This is the needle-side leg of a school compass, 200,000 a year in a strong colour; positions are in mm from the pivot axis, outward and upward. It pivots without a pin, from 0.6 degrees inward to 28.8 outward, against a leg with a half disc of 3.5 radius, 1.35 thick, bevelled 0.6 x 45 degrees, and a matching socket, while a spring end 0.8 thick and 8.4 wide, hollowed 0.9 deep over 3.8, pushes inward at (4.8, 1.3) with up to 37 N. A 5.92 nut swivels across it at (6.5, -28.8) on a 3 mm spindle with a 15 x 2.4 wheel at the middle and a 4.2 stop cap outside, and at (4.4, -60.5) a shank 3.6 thick, its inner edge at 2.6, bends 25 degrees inward on a 3.1 screw shoulder with a 6 mm washer behind, and must not fold outward under 10 N along the needle.

Colour, low weight and this many hollows point to injection moulding, and the loads to glass-filled polyamide (PA6-GF30).

The head carries its own half disc beside a socket with 0.15 mm play at the rim and 0.1 mm at the side, so the bevels meet first and wedge the discs together. The spring's notch has a ridge for the hollowed end and a lip above it, which keeps the end from climbing out.

A 3.5 mm channel leaves a 1.75 mm cheek on each side as a bearing for the nut. The spindle swings through a 3.2 mm window; a round seat in its rim catches the cap when the leg is open. A 1.3 mm recess clears the wheel when shut.

At the knee, the inner wall stops the shank's tail when straight, and a slanted end stops it at 25 degrees. Below that the inner face is open.

A tapered lug and a pocket beside it engage the other leg on small circles. Coring from behind evens the walls.

CAD program (FreeCAD, mm):

```python
"""Blue leg."""

import FreeCAD as App
import Part
from FreeCAD import Vector
from math import cos, hypot, radians, sin, sqrt, tan

PIVOT_Z = 113
SPREAD = 9.5
OPEN = 28.8
LEG_L, LEG_T, HEAD_T, TIP_T, TIP_W, WALL, DRAFT = 79.7, 7, 5, 5.9, 1.1, 1.9, 0.6
INNER = 0.8  # the inner face
HORN = [(INNER, 1), (1.8, 2.5), (4.3, 5.6), (6.8, 5.3), (7.7, 4)]
BELLY, STEP, STEP_W, CHEEK_R = (11.6, -29.5), (6.3, -69.4), 1, 70
REBATE, BEVEL = 0.6, 0.4  # the stepped band along the outer edge
FULL_Z = (-3.3, -66)  # full thickness between these
NOTCH_R, NOTCH_LIP, RIDGE_W = 0.55, 0.3, 3.8  # both corners of the ring's end sit in the notch, under a lip
NOTCH_FLARE, HORN_ROOT, SHOULDER, SHOULDER_FALL = (2.6, 1.3), (5.9, 2.9), (12, -2.3), 2.6
DISC_R, DISC_T, DISC_BEVEL, SOCKET_PLAY = 3.5, 1.35, 0.6, (0.15, 0.1)
CHANNEL_Z, CHANNEL_L, CHANNEL_W = -21.4, 33.6, 3.5
WINDOW_Z, WINDOW_L, WINDOW_W = -28.2, 14, 3.2
CAP_SEAT_D = 4.6  # ledges in the window's rim, square to the spindle when open
RECESS_Z, RECESS_L, RECESS_DEPTH = -28.6, 18, 1.3
LUG_AT, LUG_L, LUG_ROOT, LUG_TIP, LUG_LEAD = (-1.2, -41.2), 6.6, (2.2, 3.4), (1.8, 2.3), 0.3
POCKET, POCKET_DEPTH = (2.4, 3.9), 8  # takes the other leg's lug on small circles
CORING_AT, CORING = (5.5, -48.6), (5.4, 7)  # evens the walls from behind
SLOT_TOP, SLOT_PLAY = -54, 0.1
NUT_AT = (6.5, -28.8)
NUT_D = 6
KNEE_AT = (4.4, -60.5)
KNEE_BEND = 25
TAIL_INNER = 2.6
KNEE_HOLE, KNEE_PLAY = 3.2, 0.1  # the screw's shoulder turns in it, and is tightened against the shank
WASHER_D = 6
WASHER_Y = 3.1
SHANK_T = 3.6
CAP_X = 25.1
CAP_L = 3.7
RING_TOP = 133.2
RING_R = 9.4
RING_T = 0.8
RING_SWEEP = 160
RING_FLAT = 4.4  # the spring's straight top, between its two curls
RING_TANG = 1.15
X, Y = Vector(1, 0, 0), Vector(0, 1, 0)
RING_END = App.Placement(Vector(RING_FLAT / 2, 0, -RING_R), App.Rotation(Y, RING_SWEEP)) * App.Placement(
    Vector(0, 0, RING_R), App.Rotation()
)
NOTCH_X, _, NOTCH_Z = App.Rotation(Y, SPREAD).multVec(
    Vector(0, 0, RING_TOP - PIVOT_Z)
    + RING_END.multVec(Vector(RING_TANG - sqrt(NOTCH_R**2 - RING_T**2 / 4), 0, -RING_T / 2))
)


def outline(y, points, *arcs):
    """A closed wire at y: straight through the (x, z) points, then back along arcs, each a middle and an end."""
    points = [Vector(x, y, z) for x, z in points]
    edges = [Part.LineSegment(a, b).toShape() for a, b in zip(points, points[1:])]
    start = points[-1]
    for middle, end in arcs:
        end = Vector(end[0], y, end[1])
        edges.append(Part.Arc(start, Vector(middle[0], y, middle[1]), end).toShape())
        start = end
    return Part.Wire(edges)


def rounded(size, radius, centre, across):
    """A rectangle with rounded corners, its width along across and its height along z."""
    w, h = size[0] / 2 - radius, size[1] / 2 - radius

    def point(x, z, angle):
        a = radians(angle)
        return centre + across * (x + radius * cos(a)) + Vector(0, 0, z + radius * sin(a))

    corners = [(w, h, 0), (-w, h, 90), (-w, -h, 180), (w, -h, 270)]
    edges = []
    for (x, z, a), following in zip(corners, corners[1:] + corners[:1]):
        edges.append(Part.Arc(point(x, z, a), point(x, z, a + 45), point(x, z, a + 90)).toShape())
        edges.append(Part.LineSegment(point(x, z, a + 90), point(*following)).toShape())
    return Part.Wire(edges)


def upright_slot(length, width, x, z):
    """A round-ended slot along z, square to x."""
    r, h = width / 2, (length - width) / 2
    a, b = Vector(x, r, z + h), Vector(x, -r, z + h)
    c, d = Vector(x, -r, z - h), Vector(x, r, z - h)
    return Part.Wire(
        [
            Part.Arc(a, Vector(x, 0, z + h + r), b).toShape(),
            Part.LineSegment(b, c).toShape(),
            Part.Arc(c, Vector(x, 0, z - h - r), d).toShape(),
            Part.LineSegment(d, a).toShape(),
        ]
    )


def inset(points, distance):
    """A polygon square to x, counterclockwise, with its sides moved inward."""
    moved = []
    for before, point, after in zip(points[-1:] + points[:-1], points, points[1:] + points[:1]):
        u, v = (point - before).normalize(), (after - point).normalize()
        moved.append(point + (v - u) * (distance / u.cross(v).x))
    return moved


def half_disc(root, rim=0, side=0):
    """A bevelled half disc on a straight root, lying on y = 0; with play at rim and side, its socket."""
    r, t = DISC_R + rim, DISC_T + side
    bevel = DISC_BEVEL + rim + side
    wire = outline(0, [(0, -r), (root, -r), (root, r), (0, r)], ((-r, 0), (0, -r)))
    disc = Part.Face(wire).extrude(Vector(0, t, 0))
    edges = [e for e in disc.Edges if e.CenterOfMass.y > t - 0.01 and e.CenterOfMass.x < root - 0.01]
    return disc.makeChamfer(bevel, edges)


def outer_edge(inset):
    return [(x - inset, z) for x, z in (HORN[-1], BELLY, STEP)]


def leg_body():
    tip = (INNER + TIP_W, -LEG_L)
    top, belly, cheek = outer_edge(STEP_W)
    run, rise = tip[0] - cheek[0], tip[1] - cheek[1]
    chord = hypot(run, rise)
    sag = CHEEK_R - sqrt(CHEEK_R**2 - chord**2 / 4)
    bulge = ((cheek[0] + tip[0]) / 2 - sag * rise / chord, (cheek[1] + tip[1]) / 2 + sag * run / chord)
    wire = outline(-LEG_T / 2, [tip, (INNER, -LEG_L), *HORN[:3], top], (belly, cheek), (bulge, tip))
    leg = Part.Face(wire).extrude(Vector(0, LEG_T, 0))
    leg = leg.makeChamfer(BEVEL, [e for e in leg.Edges if isinstance(e.Curve, Part.Circle)])
    # band along the outer edge
    wire = outline(REBATE - LEG_T / 2, [STEP, (INNER, STEP[1]), *HORN], (BELLY, STEP))
    band = Part.Face(wire).extrude(Vector(0, LEG_T - 2 * REBATE, 0))
    # thinner at head and tip, drafted outward
    half = [(TIP_T / 2, -LEG_L - 1), (LEG_T / 2, FULL_Z[1]), (LEG_T / 2, FULL_Z[0]), (HEAD_T / 2, 0), (HEAD_T / 2, LEG_T)]
    near = [Vector(INNER, y, z) for y, z in half + [(-y, z) for y, z in half[::-1]]]
    far = [p + X * BELLY[0] for p in inset(near, BELLY[0] * tan(radians(DRAFT)))]
    envelope = Part.makeLoft([Part.makePolygon(p + p[:1]) for p in (near, far)], True, True)
    # notch for the ring: a ridge in the middle, deeper and wider toward both faces
    sections = []
    for y, flare in ((-LEG_T / 2, 1), (-RIDGE_W / 2, 0), (RIDGE_W / 2, 0), (LEG_T / 2, 1)):
        x, r = NOTCH_X - flare * NOTCH_FLARE[0], NOTCH_R + flare * NOTCH_FLARE[1]
        upper, lower, lip = (x, NOTCH_Z + r), (x, NOTCH_Z - r), (x + NOTCH_LIP, NOTCH_Z + r + 0.02)
        shoulder = (SHOULDER[0], SHOULDER[1] - flare * SHOULDER_FALL)
        sections.append(
            outline(
                y,
                [lower, shoulder, (SHOULDER[0], LEG_T), HORN_ROOT, lip, upper],
                ((x - r, NOTCH_Z), lower),
            )
        )
    notch = Part.makeLoft(sections, True, True)
    # lug, with a lead-in
    root = Vector(INNER, *LUG_AT)
    lug = Part.makeLoft(
        [
            rounded(LUG_ROOT, 0.3, root, Y),
            rounded(LUG_TIP, 0.3, root - X * (LUG_L - 2 * LUG_LEAD), Y),
            rounded([v - 2 * LUG_LEAD for v in LUG_TIP], 0.3, root - X * LUG_L, Y),
        ],
        True,
        True,
    )
    return leg.fuse(band).common(envelope).cut(notch).fuse(half_disc(DISC_R)).fuse(lug)


def inner_hollows():
    """What is sunk into a leg's inner face."""
    # channel, with an even wall behind it
    top, belly, bottom = outer_edge(WALL)
    wire = outline(-LEG_T, [bottom, (0, STEP[1]), (0, HORN[-1][1]), top], (belly, bottom))
    floor = Part.Face(wire).extrude(Vector(0, 2 * LEG_T, 0))
    narrowing = 2 * BELLY[0] * tan(radians(DRAFT))
    channel = Part.makeLoft(
        [
            upright_slot(CHANNEL_L, CHANNEL_W, INNER, CHANNEL_Z),
            upright_slot(CHANNEL_L - narrowing, CHANNEL_W - narrowing, INNER + BELLY[0], CHANNEL_Z),
        ],
        True,
        True,
    ).common(floor)
    # recess for the wheel
    wire = rounded((2 * RECESS_DEPTH, RECESS_L), 1, Vector(INNER, -LEG_T, RECESS_Z), X)
    recess = Part.Face(wire).extrude(Vector(0, 2 * LEG_T, 0))
    # socket, which clears the other disc's root when the legs stand open
    socket = half_disc(DISC_R, *SOCKET_PLAY)
    socket.rotate(Vector(0, 0, 0), Vector(0, 0, 1), 180)
    socket.rotate(Vector(0, 0, 0), Y, 2 * OPEN + 2)
    # pocket beside the lug
    mouth = Vector(INNER, -LUG_AT[0], LUG_AT[1] - 0.1)
    draft = POCKET_DEPTH * tan(radians(DRAFT))
    pocket = Part.makeLoft(
        [
            rounded(POCKET, 0.3, mouth, Y),
            rounded([v - 2 * draft for v in POCKET], 0.3 - draft, mouth + X * POCKET_DEPTH, Y),
        ],
        True,
        True,
    )
    return channel.fuse(recess).fuse(socket).fuse(pocket)


def rear_hollows(back):
    """What is cored from behind; back is 1 or -1, the way along y."""
    nut = Part.makeCylinder(NUT_D / 2, 2 * LEG_T, Vector(NUT_AT[0], -LEG_T, NUT_AT[1]), Y)
    knee = Part.makeCylinder(KNEE_HOLE / 2, LEG_T, Vector(KNEE_AT[0], 0, KNEE_AT[1]), Vector(0, back, 0))
    # the washer's seat runs out through the outer edge
    r = WASHER_D / 2 + KNEE_PLAY
    x, z = KNEE_AT
    wire = outline(
        back * WASHER_Y,
        [(x, z - r), (x + r + STEP_W, z - r), (x + r + STEP_W, z + r), (x, z + r)],
        ((x - r, z), (x, z - r)),
    )
    seat = Part.Face(wire).extrude(Vector(0, back * (LEG_T - WASHER_Y), 0))
    depth = 1.5 * LEG_T - WALL
    flare = depth * tan(radians(1))
    bottom = Vector(CORING_AT[0], -back * (LEG_T / 2 - WALL), CORING_AT[1])
    coring = Part.makeLoft(
        [
            rounded(CORING, 1, bottom, X),
            rounded([v + 2 * flare for v in CORING], 1 + flare, bottom + Y * (back * depth), X),
        ],
        True,
        True,
    )
    return nut.fuse(knee).fuse(seat).fuse(coring)


back = -1
widening = 2 * BELLY[0] * tan(radians(DRAFT))

sections = []
for x, wider in ((INNER, 0), (INNER + BELLY[0], widening)):
    y, z = -back * SLOT_PLAY / 2, SLOT_TOP - LEG_L / 2
    w, h = (SHANK_T + SLOT_PLAY + wider) / 2, (LEG_L + wider) / 2
    sections.append(
        Part.makePolygon(
            [
                Vector(x, y - w, z - h),
                Vector(x, y + w, z - h),
                Vector(x, y + w, z + h),
                Vector(x, y - w, z + h),
                Vector(x, y - w, z - h),
            ]
        )
    )
slot = Part.makeLoft(sections, True, True)
# the inner wall stops the shank's tail when straight, its slanted end when bent
corner = KNEE_AT[1] + (KNEE_AT[0] - TAIL_INNER) * tan(radians(KNEE_BEND / 2))
land = INNER + 0.5
end = corner - (TAIL_INNER - land) / tan(radians(KNEE_BEND))
wall = outline(-LEG_T, [(0, 0), (0, end - 0.1), (land, end), (TAIL_INNER, corner), (TAIL_INNER, 0), (0, 0)])
slot = slot.cut(Part.Face(wall).extrude(Vector(0, 2 * LEG_T, 0)))

part = leg_body().cut(inner_hollows()).cut(slot).cut(rear_hollows(back))
# window for the spindle
window = Part.makeLoft(
    [
        upright_slot(WINDOW_L, WINDOW_W, NUT_AT[0], WINDOW_Z),
        upright_slot(WINDOW_L + widening, WINDOW_W + widening, NUT_AT[0] + BELLY[0], WINDOW_Z),
    ],
    True,
    True,
)
# seat for the end cap
nut_z = NUT_AT[0] * sin(radians(OPEN)) + NUT_AT[1] * cos(radians(OPEN))
cap_seat = Part.makeCylinder(CAP_SEAT_D / 2, CAP_L, Vector(CAP_X, 0, nut_z), X)
cap_seat.rotate(Vector(0, 0, 0), Y, OPEN)

result = part.cut(window).cut(cap_seat).removeSplitter()
Part.show(result)
```
